A floor-standing exerciser has a long sheet cover and a tray under it, and this part gives one of their shared M4 screws a fixed thread on the frame. The frame offers the upright side of a steel cross tube, flat from 7 to 23 mm above the floor; the cover's side stands square to that face, and the screw comes from outside through 2.4 mm of sheet, 18 mm from the tube and 15 mm above the floor, with no access from behind. The tray's floor lies at 6.7 mm, the load is only the screw's pull and the weight of the covers, and both sides of 1,500 machines a year need one, 3,000 in all.

A flat strip standing edge-on to the tube is enough. It lies against the cover's inner face, so the screw pulls the sheets straight onto it. It is laser-cut from 1.5 mm mild steel and welded to the tube by its end.

At 14 mm high it stays on the tube's 16 mm flat and 1.3 mm clear of the tray. It is 26 mm long, which leaves 8 mm beyond the screw. Tapped directly, 1.5 mm would hold only two M4 threads, so the hole is 5.4 mm for a clinch nut, with 4.3 mm of steel above and below it. The free corners are rounded to 3 mm. Being flat, one piece serves both sides.

The model, in build123d:

```python
"""Cover tab, drawn lying flat: the tube's face is at x = 193, and y is the height above the floor."""

import math
from build123d import *

TUBE = 30
STRIP = 1.5
CLINCH = {4: (5.4, 7.9, 2), 5: (6.4, 8.7, 2), 6: (8.7, 11, 4)}  # clinch nuts: hole, body, height
RAIL_H = 20
FOOT_H = 5
RAIL_Z = FOOT_H + RAIL_H / 2
MOTOR_CROSS_X = 178
TRAY_SCREW_X = (211, 826)
TRAY_SCREW_Z = RAIL_Z
TAB_H = 14


def polar(radius, degrees, about=(0, 0)):
    return (about[0] + radius * math.cos(math.radians(degrees)), about[1] + radius * math.sin(math.radians(degrees)))


def run(nodes, shift=0, closed=False):
    """Straights and arcs round nodes (x, y, radius), as a belt runs round pulleys: a positive radius turns left, 0 is a corner."""
    pairs = list(zip(nodes, nodes[1:] + nodes[:1] if closed else nodes[1:]))
    ways = [math.degrees(math.atan2(b[1] - a[1], b[0] - a[0]) - math.asin((b[2] - a[2]) / math.dist(a[:2], b[:2]))) for a, b in pairs]
    touch = lambda node, way: polar(node[2] - shift, way - 90, node)
    spans = []
    for k, ((a, b), way) in enumerate(zip(pairs, ways)):
        spans.append((touch(a, way), touch(b, way)))
        if b[2] and (closed or k < len(pairs) - 1):
            after = ways[(k + 1) % len(ways)]
            turn = (after - way) % math.copysign(360, b[2])
            spans.append((touch(b, way), touch(b, way + turn / 2), touch(b, after)))
    return spans


def face_of(spans):
    with BuildSketch() as sketch:
        with BuildLine():
            for span in spans:
                Line(*span) if len(span) == 2 else ThreePointArc(*span)
        make_face()
    return sketch.sketch


def outline(*nodes):
    """A closed outline, anticlockwise round its nodes."""
    return face_of(run(list(nodes), closed=True))


def rounded(*points, closed=False):
    """Nodes for a line through points (x, y, radius of the corner there)."""
    nodes = []
    for k, (x, y, radius) in enumerate(points):
        if not radius:
            nodes.append((x, y, 0))
            continue
        before, after = points[k - 1], points[(k + 1) % len(points)]
        way = math.degrees(math.atan2(y - before[1], x - before[0]))
        turn = (math.degrees(math.atan2(after[1] - y, after[0] - x)) - way + 180) % 360 - 180
        radius = math.copysign(radius, turn)
        nodes.append((*polar(radius / math.cos(math.radians(turn / 2)), way + turn / 2 + 90, (x, y)), radius))
    return nodes


start, end, low, high = MOTOR_CROSS_X + TUBE / 2, TRAY_SCREW_X[0] + 8, TRAY_SCREW_Z - TAB_H / 2, TRAY_SCREW_Z + TAB_H / 2
with BuildPart() as tab:
    with BuildSketch():
        add(outline(*rounded((start, low, 0), (end, low, 3), (end, high, 3), (start, high, 0))))
        with Locations((TRAY_SCREW_X[0], TRAY_SCREW_Z)):
            Circle(CLINCH[4][0] / 2, mode=Mode.SUBTRACT)
    extrude(amount=STRIP)

result = tab.part
```
